A track unit's upper belt run rests on two wheels on one axle, and this post holds that axle above the main beam.

- Below: the steel beam's top, 50 mm wide over its 8 mm corners. An 8 mm hole runs down through the beam under the post's middle; it vents the post for welding and drains it.
- Above: the axle lies across the beam, its centre 87 mm over the beam's top. It is 35 mm thick in the middle, between shoulders 50.6 mm apart, and must not turn.
- The wheels' hubs begin 31 mm either side of the middle.
- Load: 1.5 kN down, which covers the belt and a person's foot, and it may all come on one wheel, up to 82 mm off the middle.
- The post stands in mud and wash water.
- 400 a year; no money for special tooling.

The load is small: 1.5 kN at 82 mm bends the post with 123 N m, about 15 MPa in a 50 x 40 x 4 tube. What matters is holding the axle square and giving the welds enough length, so I take that S355 tube and saw it to 81 mm.

The 50 mm side lies across the beam. It matches the beam's top and fills the space between the axle's shoulders with 0.3 mm to spare each side, so the axle places itself.

The top gets a milled saddle of 35 mm, 11.5 mm deep. The axle drops in from above and is welded along both sides. The axle's centre stays 6 mm above the tube's end; a deeper saddle would eat into the front and rear walls, which now lose less than 0.5 mm of their thickness.

The part in build123d (millimetres):

```python
"""Carrier post."""

from build123d import *

PATH_Z = 42  # the track's roller path above the floor
WHEEL_D = 146
SINK = 1  # wheels press this far into the rubber
ROLLER_Z = PATH_Z + WHEEL_D / 2 - SINK
CARRIER_Z = 301
BEAM_W = 50
BEAM_H = 100
BEAM_Z = ROLLER_Z  # the beam's underside, level with the bottom wheels' axles
BEAM_TOP = BEAM_Z + BEAM_H
POST_L, POST_WALL, POST_R = 40, 4, 6
SADDLE_RISE = 6  # the carrier axle's centre above the post
POST_H = CARRIER_Z - SADDLE_RISE - BEAM_TOP
WAIST_D = 35


def tube_section(w, h, wall, r, plane=Plane.XY):
    with BuildSketch(plane) as section:
        RectangleRounded(w, h, r)
        RectangleRounded(w - 2 * wall, h - 2 * wall, r - wall, mode=Mode.SUBTRACT)
    return section.sketch


with BuildPart() as post:
    extrude(tube_section(POST_L, BEAM_W, POST_WALL, POST_R), POST_H)
    with Locations((0, 0, POST_H + SADDLE_RISE)):
        Cylinder(WAIST_D / 2, BEAM_W, rotation=(90, 0, 0), mode=Mode.SUBTRACT)  # axle saddle

result = post.part
```
